A white toe is wanted on the left front corner of a robot's blue skirt, purely as trim. Work in a frame that looks straight out at that corner: distance out from the robot's upright centre line, s sideways (positive toward the robot's flank), z up from the floor.

The skirt's surface under the toe lies about 190 mm out in the middle near the floor and 186 at z 69. Low down it falls back to about 163 mm at s +98 and 128 at s -98. A raised border on the skirt ends at s +116 and -92 and arches to z 84; the toe should leave some of it showing. Through two 5 mm holes in the border, at s +11 and +25, z 76.5, a sensor looks out and 30 degrees down for steps; the toe must neither cover them nor stand in their sight. The skirt's bottom edge is at z 18. Two 3.5 mm holes wait at s ±35, z 42, through a 3.8 mm wall.

Shoes and door frames will knock it, and it is wiped daily. 1,000 a year. Nobody needs to take it off.

Since it never comes off, the cap is glued, and two 3 mm pegs only place it while the adhesive sets. They stand 4 mm out of its back, into the skirt's holes, with play for drilling tolerance.

It is a thin ABS moulding that follows the skirt's surface: its back stands 0.2 mm off for the adhesive, and its face 1.9 mm off, so the wall is 1.7 mm. A knock passes straight into the skirt behind, and the cap needs no stiffness of its own.

The outline is a closed curve about 176 mm wide, from z 20 to z 69. That keeps it above the skirt's bottom edge and leaves a rim of the raised border round it. Its top stays about 4 mm below the step sensor's holes, whose sight passes over it. It reaches further toward the flank, where the skirt falls back less steeply. The mould opens straight outward, in line with the pegs, so it needs no slides. The gate sits on the lower edge, where nobody sees it.

The pegs are cored. Solid ones would be 3.1 mm thick at the root behind a 1.7 mm wall, 1.8 times the wall where about half is usual, and the white face would sink over them. A 1.4 mm hole from each peg's tip to the cap's back leaves 0.8 to 0.9 mm of wall round it. The edge of the face has a radius of 0.8 mm all round, because it stands 1.9 mm proud of the skirt, where shoes and wiping hands would catch a sharp one.

The part in build123d (millimetres):

```python
"""Toe cap left. Turned so that it looks along x."""

import math
from functools import cache
from build123d import *

TORSO_ROWS = [
    (95, 148, 150, 173, 2.15, 0, 0, 0),
    (125, 158, 158, 182, 2.15, 0, 0, 0),
    (175, 170, 164, 185, 2.1, 0, 0, 0),
    (240, 172, 159, 179, 2.1, 0, 0, 0),
    (305, 165, 148, 167, 2.1, 0, 0, 0),
    (365, 156, 136, 155, 2.1, -4, -4, 0),
    (415, 149, 126, 143, 2.1, -12, -12, 0),
    (450, 144, 120, 134, 2.15, -19, -19, 0),
    (473, 140, 116, 127, 2.2, -23, -23, 0),
    (487, 137, 113, 122, 2.25, -24, -24, 0),
    (496, 130, 108, 114, 2.3, -24, -24, 0),
    (499, 119, 98, 101, 2.4, -22, -22, 0),
    (501, 100, 82, 84, 2.4, -16, -16, 0),
    (503, 75, 62, 62, 2.2, -8, -8, 0),
    (505, 40, 35, 35, 2, 0, 0, 0),
]
SKIRT_ROWS = [
    (12, 159, 170, 187, 2.2, 0, 0, 12),
    (32, 158, 169, 186, 2.2, 0, 4, 13),
    (50, 157, 168, 185, 2.2, 2, 12, 13),
    (65, 157, 167, 184, 2.2, 7, 22, 12),
    (78, 156, 166, 183, 2.2, 15, 33, 6),
    (89, 155, 165, 182, 2.15, 25, 44, 0),
    (98, 155, 163, 180, 2.15, 33, 52, 0),
    (104, 151, 159, 176, 2.15, 34, 53, 0),
    (105, 143, 151, 168, 2.15, 31, 48, 0),
    (108, 131, 139, 156, 2.15, 28, 43, 0),
    (114, 112, 118, 136, 2.15, 23, 38, 0),
    (132, 80, 85, 95, 2.1, 12, 22, 0),
    (156, 40, 40, 45, 2, 0, 0, 0),
]
COLLAR_ROWS = [
    (458, 123, 101, 104, 2.35, 0, 0, 0),
    (481, 122, 100, 102, 2.35, -12, -12, 0),
    (496, 121, 99, 101, 2.35, -20, -20, 0),
    (502, 117, 95, 97, 2.35, -20, -20, 0),
    (502, 107, 87, 89, 2.3, -17, -17, 0),
    (499, 93, 79, 79, 2.2, -12, -12, 0),
    (495, 78, 70, 70, 2.1, -6, -6, 0),  # dished under the head, to leave a finger room at full nod
    (492, 66, 62, 62, 2, -2, -2, 0),
    (491, 55, 53, 53, 2, 0, 0, 0),
    (492, 40, 40, 40, 2, 0, 0, 0),
    (494, 22, 22, 22, 2, 0, 0, 0),
]
HEAD_ROWS = [
    (517, 20, 20, 20, 2, 0, 0, 0),
    (518, 52, 49, 48, 2, 0, 0, 0),
    (524, 84, 79, 79, 2.05, 0, 0, 0),
    (540, 112, 105, 105, 2.1, 0, 0, 0),
    (567, 131, 121, 120, 2.1, 0, 0, 0),
    (600, 137, 126, 124, 2.1, 0, 0, 0),
    (633, 133, 122, 120, 2.1, 0, 0, 0),
    (664, 119, 110, 108, 2.1, 0, 0, 0),
    (691, 96, 89, 88, 2.05, 0, 0, 0),
    (711, 68, 64, 63, 2, 0, 0, 0),
    (724, 38, 36, 36, 2, 0, 0, 0),
    (727, 8, 8, 8, 2, 0, 0, 0),
]
DRAFT = math.tan(math.radians(1))
TOE_ANGLE, TOE_SPREAD = 45, 44  # middle and half width of a toe's swell, in degrees from straight ahead
HEEL_SHARE = 0.6  # the heels swell less than the toes


def level(rows, at):
    """The row at a place between 0 and len(rows) - 1, faired by a cubic B-spline."""
    beyond = lambda a, b: [2 * p - q for p, q in zip(a, b)]
    padded = [beyond(rows[0], rows[1]), *rows, beyond(rows[-1], rows[-2])]
    k = min(max(math.floor(at), 0), len(rows) - 2)
    t = at - k
    weights = ((1 - t) ** 3, 3 * t**3 - 6 * t * t + 4, -3 * t**3 + 3 * t * t + 3 * t + 1, t**3)
    return [sum(w * v for w, v in zip(weights, column)) / 6 for column in zip(*padded[k:k + 4])]


def spot(row, angle):
    """The point of a row at an angle from straight ahead."""
    z, front, back, side, n, rise_front, rise_back, toe = row
    c, s = math.cos(math.radians(angle)), math.sin(math.radians(angle))
    reach, rise = (front, rise_front) if c > 0 else (back, rise_back)
    r = (abs(c / reach) ** n + abs(s / side) ** n) ** (-1 / n)
    off_toe = (math.degrees(math.atan2(abs(s), abs(c))) - TOE_ANGLE) / TOE_SPREAD
    swell = toe * (1 if c > 0 else HEEL_SHARE) * max(0, 1 - off_toe**2) ** 2
    return Vector((r + swell) * c, (r + swell) * s, z + rise * (r * c / reach) ** 2)


def under(rows, at, angle, depth):
    """The point that lies a depth under the skin, square to it."""
    around = spot(level(rows, at), angle + 0.1) - spot(level(rows, at), angle - 0.1)
    upward = spot(level(rows, at + 0.01), angle) - spot(level(rows, at - 0.01), angle)
    return spot(level(rows, at), angle) - around.cross(upward).normalized() * depth


SKINS = {  # rows, points round a section, and the angle at which a section starts
    "torso front": (TORSO_ROWS, 24, 180), "torso rear": (TORSO_ROWS, 24, 0), "head front": (HEAD_ROWS, 16, 180),
    "head rear": (HEAD_ROWS, 16, 0), "skirt": (SKIRT_ROWS, 40, 180), "collar": (COLLAR_ROWS, 24, 180),
}


@cache
def skin(name, depth=0.0):
    """The solid inside a skin, or inside a face that lies a depth under it."""
    rows, count, start = SKINS[name]
    steps, sections = 3 * (len(rows) - 1), []
    for i in range(steps + 1):
        points = [under(rows, i / 3, start + 360 * k / count, depth) for k in range(count)]
        if i in (0, steps):
            z = sum(p.Z for p in points) / count
            points = [Vector(p.X, p.Y, z) for p in points]
        sections.append(Wire([Edge.make_spline(points, periodic=True, parameters=list(range(count + 1)))]))
    return Solid.make_loft(sections)


def peg(at, way, d, length, slope=DRAFT / 1.6):
    """A round boss or cored hole: d across where it starts, and opening by its draft along the way."""
    plane = Plane(origin=at, z_dir=way)
    return Solid.make_cone(d / 2, d / 2 + slope * length, length, plane) if slope else Solid.make_cylinder(d / 2, length, plane)


def loop(points):
    """A closed curve through points."""
    points = [Vector(p) for p in points]

    def slope(k):
        before, after = points[k] - points[k - 1], points[k + 1] - points[k]
        return (before.normalized() * after.length + after.normalized() * before.length).normalized()

    return Wire([Edge.make_spline(points, [slope(0), slope(-1)], periodic=True, scale=False)])


AHEAD = (1, 0, 0)
TOE_OUTLINE = [(22, 20.5), (56, 20.5), (86, 21), (102, 24), (91, 38), (58, 57), (18, 68), (-22, 69), (-55, 61), (-74, 44), (-72, 28), (-45, 23), (-12, 21.2)]
TOE_T, TOE_GLUE, TOE_PEGS, TOE_PEG_D = 1.9, 0.2, [(35, 42), (-35, 42)], 3
TOE_CORE_D, TOE_EDGE_R = 1.4, 0.8  # hole cored in each peg, and radius round the face
BROW_T = 0.8


def reach(shape, at, way):
    """How far it is from a point to a shape's face along a way."""
    runs = [(point - Vector(at)).dot(Vector(way)) for point, _ in shape.find_intersection_points(Axis(at, way))]
    return min(run for run in runs if run > 0)


foot = lambda depth: skin("skirt", depth - BROW_T).rotate(Axis.Z, -TOE_ANGLE)
with BuildPart() as cap:
    extrude(Face(loop([(100, y, z) for y, z in TOE_OUTLINE])), amount=120, dir=AHEAD)
    add(foot(-TOE_T), mode=Mode.INTERSECT)
    fillet(cap.faces().sort_by(Axis.X)[-1].edges(), TOE_EDGE_R)  # shoes and wiping hands slide over it
    add(foot(-TOE_GLUE), mode=Mode.SUBTRACT)
    for s, z in TOE_PEGS:
        tip = (reach(foot(-TOE_GLUE), (0, s, z), AHEAD) - 4, s, z)
        add(peg(tip, AHEAD, TOE_PEG_D, 4.8))
        add(peg(tip, AHEAD, TOE_CORE_D, 4, -DRAFT / 1.6), mode=Mode.SUBTRACT)  # cored to the cap's back, so that the face does not sink

result = cap.part
```
